This part closes the mouth of a thin metal can on a vacuum switch and carries the fixed terminal in its centre. The can is 48.5 mm outside and 46.9 mm inside, of an alloy that expands about 7 millionths per kelvin less than stainless steel. The terminal is a copper post of 16.8 mm with a 22 mm flange that lies on the part's outer face, which is the datum. A contact 23 mm across starts 8.5 mm inside the datum and must stay clear. The part may add at most 3 mm to the can's length.

Everything is brazed in one vacuum furnace run near 970 °C, and both joints must be vacuum-tight. In service it sees air pressure on one side and 95 N from the contacts. Mass counts, as the whole switch may weigh 400 g. We need 60,000 a year.

Stainless 304L is tight, stiff and easy to braze once it is nickel-plated. Its drawback is that it outgrows the can in the furnace: 7 × 10⁻⁶ × 46.5 × 950 = 0.3 mm. The spigot is therefore 46.5 mm, with 0.4 mm of play when cold, so about 0.1 mm is left when the filler flows.

The rim matches the can at 48.5 mm and is 2.4 mm thick. The spigot goes 3.3 mm further, of which 0.3 mm is a lead-in chamfer, so 3 mm is brazed.

A recess 43 mm across makes the spigot a ring with a 1.75 mm wall and leaves a 2.5 mm floor. It removes about 31 g. The 17 mm hole gives the post 0.1 mm of braze gap all round.

The part is blanked as a washer. Spigot and bore are then turned in one chucking, so that the terminal sits central in the can.

The part in OpenSCAD (millimetres):

```openscad
// End plate.

$fn = 192;

EDGE = 0.3;
POST_D = 17;
CAN_D = 48.5;
CAN_T = 0.8;
PLATE_RIM = 2.4;
PLATE_R = 0.8;
SEAM = 0.1;
PLATE_T = 5.7;  // a hollow spigot enters the can
PLATE_RECESS = 43;
PLATE_FLOOR = 2.5;
PLATE_PLAY = 0.4;  // the plate outgrows the can by 0.3 at brazing heat
PLATE_SPIGOT_D = CAN_D - 2 * CAN_T - PLATE_PLAY;

// Points of an arc of radius r about c, from angle a to angle b.
function arc(c, r, a, b, steps = 16) =
    [for (i = [0:steps]) let (t = a + (b - a) * i / steps) c + r * [cos(t), sin(t)]];

module plate() {
    rotate_extrude()
        polygon(concat(
            // underside and rim
            [[POST_D / 2 + EDGE, 0]],
            arc([CAN_D / 2 - PLATE_R, PLATE_R], PLATE_R, -90, 0),
            [
                [CAN_D / 2, PLATE_RIM - SEAM],
                [CAN_D / 2 - SEAM, PLATE_RIM],
                // spigot
                [PLATE_SPIGOT_D / 2, PLATE_RIM],
                [PLATE_SPIGOT_D / 2, PLATE_T - EDGE],
                [PLATE_SPIGOT_D / 2 - EDGE, PLATE_T],
                // recess and post hole
                [PLATE_RECESS / 2, PLATE_T],
                [PLATE_RECESS / 2, PLATE_FLOOR],
                [POST_D / 2, PLATE_FLOOR],
                [POST_D / 2, EDGE]
            ]
        ));
}

plate();
```
